Needed: 1200 a year of the part that spreads a table's corner load onto the floor. A levelling stud turns on top of it while it stays still.

Heights are from the underside of the stud's 30 mm hexagon.

- The stud bears with a ball face of 22 mm radius, its centre 16.5 mm up.
- A 13 mm pin continues below the ball to 11 mm down. A washer 24 mm across and 2 mm thick is screwed to its end, with a screw head 13 mm across and 8 mm high under that. These must hold the part on when the table is lifted, and never touch the floor.
- Underneath goes a rubber sole, 82 mm across and 2 mm thick, with a 28 mm hole.
- It must follow a floor slope of 2 degrees.
- Load 6.7 kN; the floor takes 2 N/mm².
- It is in view and gets wiped with cleaning fluids.

Over the sole's 4660 mm², 6.7 kN makes 1.4 N/mm², so the full sole must be backed. I make the disc 88 mm across, turned from round bar and chromed, since it is seen and wiped.

A conical socket sloping 30 degrees takes the ball. It touches on a clean circle 22 mm across and needs no matching radius. The 16 mm bore leaves 1.5 mm round the pin, which allows 3 degrees of lean.

A recess 28 mm wide and 12 mm deep hides the washer and screw. With the disc 22 mm high, the washer has 1 mm of play under the recess's ceiling, and the screw head stays 1 mm above the underside, with the sole below that.

Only the 36 mm boss needs the full height. The rim is 12 mm thick. Its top edge has an 8 mm radius, so it leaves no sharp rim.

The part in build123d (millimetres):

```python
"""Foot disc, its underside on z = 0; the underside of the stud's hexagon is level with its top, at z = 22."""

from math import cos, radians, sqrt, tan
from build123d import *

DISC_D, DISC_RIM, DISC_R = 88, 12, 8
DISC_H, BOSS_D, DISC_BORE, RECESS_D, RECESS_H = 22, 36, 16, 28, 12
BALL_R, SOCKET_SLOPE, EDGE = 22, 30, 1
HEX_FACE = 29
BALL_Z = sqrt(BALL_R ** 2 - (HEX_FACE / 2) ** 2)
SOCKET_D = 2 * (BALL_R / cos(radians(SOCKET_SLOPE)) - BALL_Z) / tan(radians(SOCKET_SLOPE))
UP = (Align.CENTER, Align.CENTER, Align.MIN)

with BuildPart() as p:
    Cylinder(DISC_D / 2, DISC_RIM, align=UP)
    fillet(p.edges().sort_by(Axis.Z)[-1], DISC_R)
    Cylinder(BOSS_D / 2, DISC_H, align=UP)
    chamfer([p.edges().sort_by(Axis.Z)[k] for k in (0, -1)], EDGE)
    with Locations((0, 0, DISC_H)):
        CounterSinkHole(DISC_BORE / 2, SOCKET_D / 2, counter_sink_angle=180 - 2 * SOCKET_SLOPE)
    Cylinder(RECESS_D / 2, RECESS_H, align=UP, mode=Mode.SUBTRACT)

result = p.part
```
